- Hangs a drone's rear radar under a crossbar. Datum: the radar's axis on its mounting face; Y upward, Z toward the radar.
- The radar's face is 118 mm wide, with M4 threads at (0, -46), (39.8, 23) and (-39.8, 23), and a 20 mm hole in the middle for its lead.
- The crossbar is a 20 mm tube, parallel to Z at Y = 76. It may not be drilled here.
- A spacer with an M4 thread stands on the Z = 0 side at (-30, 60) and leads to a second support.
- The lead and its plug need about 40 mm of covered depth behind the radar. The lead leaves at Y = 16 through a rubber boot with a 7.7 mm stem.
- The radar weighs 0.6 kg. At 2 g it pulls 12 N, or 0.9 N m about the bar.
- Spray and hosing.
- 40,000 a year.

The bar may not be drilled, so the hanger grips it with a slit collar 16 mm wide. An M4 screw 17 mm above the bar's axis draws the slit together against the 0.9 N m. The collar is cast at about 19 mm and drilled out to 20, for an even grip.

One A380 casting joins the rest. A 4 mm plate backs the outer part of the radar's face and tapers up to the collar, with an ear for the spacer. Behind it a cup 41.5 mm deep hides the lead and its plug, and stiffens the plate. The cup is 76 mm wide, which leaves 4 mm to the heads of the radar's screws. A short turret on its floor, at Y = 16, takes the boot's stem. The hole is 7.2 mm at its mouth and 7.4 mm inside, so the 7.7 mm stem is squeezed by 0.3 to 0.5 mm. A hole of 7.6 and 8 mm would squeeze it by 0.1 mm at most, which the casting's spread can use up.

Cup, turret and screw holes all lie along the die's opening, so no slides are needed. Only the collar and its screw hole are machined.

Hosing gets in past the bare joint with the radar, and without a drain the water would stand round the plug. So the plate's front face has a groove 4 mm wide and 1.5 mm deep at X = 8, from the cup down to the rim. There it clears the lowest screw, and leaves a puddle only 0.5 mm deep in the cup. It too lies along the die's opening.

The part in OpenSCAD (millimetres):

```openscad
// Radar hanger.

$fn = 180;
eps = 0.01;

DRAFT = 1.5;
BAR_D = 20;
RADAR_D = 118;
RADAR_PCD = 92;
REAR_RADAR_DROP = 76;

HANGER_T = 4;
STAY_AT = [-30, 60];
COLLAR_W = 16;
HANGER_SCREWS = [for (a = [270, 30, 150]) RADAR_PCD / 2 * [cos(a), sin(a)], STAY_AT];
COLLAR_SCREW_Y = REAR_RADAR_DROP + 17;

// A round post that narrows downwards from z = 0.
module post(r, length, draft = DRAFT) {
    translate([0, 0, -length])
        cylinder(h = length, r1 = r - length * tan(draft), r2 = r);
}

// A tapered cup shape with a rounded foot; its top runs on by eps.
module cup(r_top, r_foot, top, foot, edge) {
    rise = 3 * edge;
    r_rise = r_top + rise * (r_top - r_foot) / (top - foot);
    rotate_extrude()
        intersection() {
            translate([0, foot])
                square([r_top + edge, top - foot + eps]);
            offset(r = edge) offset(delta = -edge)
                polygon([[-r_foot, foot], [r_foot, foot],
                         [r_rise, top + rise], [-r_rise, top + rise]]);
        }
}

module plate() {
    hull() {
        post(RADAR_D / 2 + 1, HANGER_T);
        translate([0, REAR_RADAR_DROP - 4, 0]) post(13, HANGER_T);
        translate(STAY_AT) post(8, HANGER_T);
    }
}

// A collar on the rear crossbar, below z = 0.
module collar() {
    translate([0, REAR_RADAR_DROP, 0])
        post((BAR_D + 9) / 2, COLLAR_W);
    hull()
        for (x = [-4.7, 4.7], y = [2, 21])
            translate([x, REAR_RADAR_DROP + y, 0])
                post(2, COLLAR_W);
}

module collar_cuts() {
    // crossbar
    translate([0, REAR_RADAR_DROP, -COLLAR_W - eps])
        cylinder(h = COLLAR_W + 2 * eps, d = BAR_D);

    // slit
    slit_top = 1.6 - COLLAR_W * tan(2);
    translate([0, REAR_RADAR_DROP + 30, 0])
        rotate([90, 0, 0])
            linear_extrude(30)
                polygon([[-1.6, -COLLAR_W - eps], [1.6, -COLLAR_W - eps],
                         [slit_top, eps], [-slit_top, eps]]);

    // clamp screw: clearance on one side, tapped on the other
    translate([0, COLLAR_SCREW_Y, -COLLAR_W / 2]) {
        rotate([0, 90, 0]) cylinder(h = 7, d = 4.5);
        rotate([0, -90, 0]) cylinder(h = 8, d = 4);
    }
}

// Grips the boot's 7.7 stem.
module stem_bore() {
    translate([0, 16, 0])
        rotate_extrude()
            polygon([[0, -41], [9.4, -41], [8.9, -51.5], [3.7, -51.5],
                     [3.6, -54], [3.6, -54 - eps], [0, -54 - eps]]);
}

// Drains the cup, beside the lowest screw.
module drain() {
    inset = 1.5 * tan(3);
    translate([0, -30, 0])
        rotate([90, 0, 0])
            linear_extrude(RADAR_D / 2 + 3 - 30)
                polygon([[6 + inset, -1.5], [10 - inset, -1.5], [10, eps], [6, eps]]);
}

module screw_holes() {
    for (p = HANGER_SCREWS)
        translate([p[0], p[1], -HANGER_T - eps])
            cylinder(h = HANGER_T + 2 * eps, r1 = 4.9 / 2, r2 = 4.9 / 2 - HANGER_T * tan(3));
}

difference() {
    union() {
        plate();
        cup(38, 36.5, -HANGER_T, -44, 3);

        // stem boss, rooted in the cup's floor
        translate([0, 16, -54])
            cylinder(h = 10, r1 = 12 - 10 * tan(3), r2 = 12);
        translate([0, 16, -44 - eps])
            cylinder(h = 1, r = 12 - eps * tan(3));

        // A small flat where the gate is clipped off.
        translate([-5.2, -RADAR_D / 2 - 1.2, -3])
            cube([10.4, 1.2, 3]);

        collar();
    }
    cup(35.4, 34, 0, -41.5, 1.5);
    stem_bore();
    drain();
    screw_holes();
    collar_cuts();
}
```
